A robot's foot is moved by a drive in the calf. Please design the rod between the drive's crank and the lug on the heel.

The two pins are 8 mm shoulder screws, parallel and 190.1 mm apart. Each runs in a flanged bronze bush, 10 mm outside and 6 mm long, which is pressed into the rod. The rod pushes and pulls with up to 910 N, reversing at every step. At the end of the ankle's travel its centre line passes 23 mm from the ankle axis, and the shin's tip is round that axis with a radius of 13 mm. The rod must stay clear of it.

It works in dry rooms, open to dust. Two go into each robot, so 200 a year.

At 910 N the rod must neither buckle nor crack at its eyes. A flat bar of 6061-T6, milled in outline with reamed eyes, does both.

It is 6 mm thick, like the bushes. The eyes are 16 mm across, which leaves 3 mm round the 10 mm bore. The section there is 36 mm², the smallest in the rod, and carries 910 / 36 = 25 MPa.

The shank is 8 mm wide. Bending the thin way, its second moment is 8 x 6³ / 12 = 144 mm⁴, and it buckles at π² x 69,000 x 144 / 190² = 2.7 kN, three times the load. At the end of travel it passes the shin's tip with 23 - 4 - 13 = 6 mm to spare. A shank as wide as the eyes would leave 2 mm.

Radii of 12 mm lead from the shank into the eyes, so the reversing load meets no sharp corner.

CAD program (CadQuery, mm):

```python
"""Ankle link."""

import math
import cadquery as cq

SHIN = 298                  # knee to ankle
ANKLE_DRIVE = (-6, -108)
LINK_WIDTH, LINK_EYE, LINK_THICK, LINK_PIN = 8, 8, 6, 8

ANKLE_AT = (0, -SHIN)
LINK_LENGTH = math.dist(ANKLE_DRIVE, ANKLE_AT)

ends = [(0, 0), (LINK_LENGTH, 0)]
half = LINK_WIDTH / 2
neck = math.sqrt(LINK_EYE**2 - half**2)     # from an eye's centre to where the bar meets its rim

link = (
    cq.Workplane("XY")
    .moveTo(neck, half)
    .lineTo(LINK_LENGTH - neck, half)
    .threePointArc((LINK_LENGTH + LINK_EYE, 0), (LINK_LENGTH - neck, -half))
    .lineTo(neck, -half)
    .threePointArc((-LINK_EYE, 0), (neck, half))
    .close()
    .extrude(LINK_THICK)
    .edges("|Z")
    .fillet(12)
    .faces(">Z")
    .workplane(origin=(0, 0, LINK_THICK))
    .pushPoints(ends)
    .hole(LINK_PIN + 2)
)

result = link
```
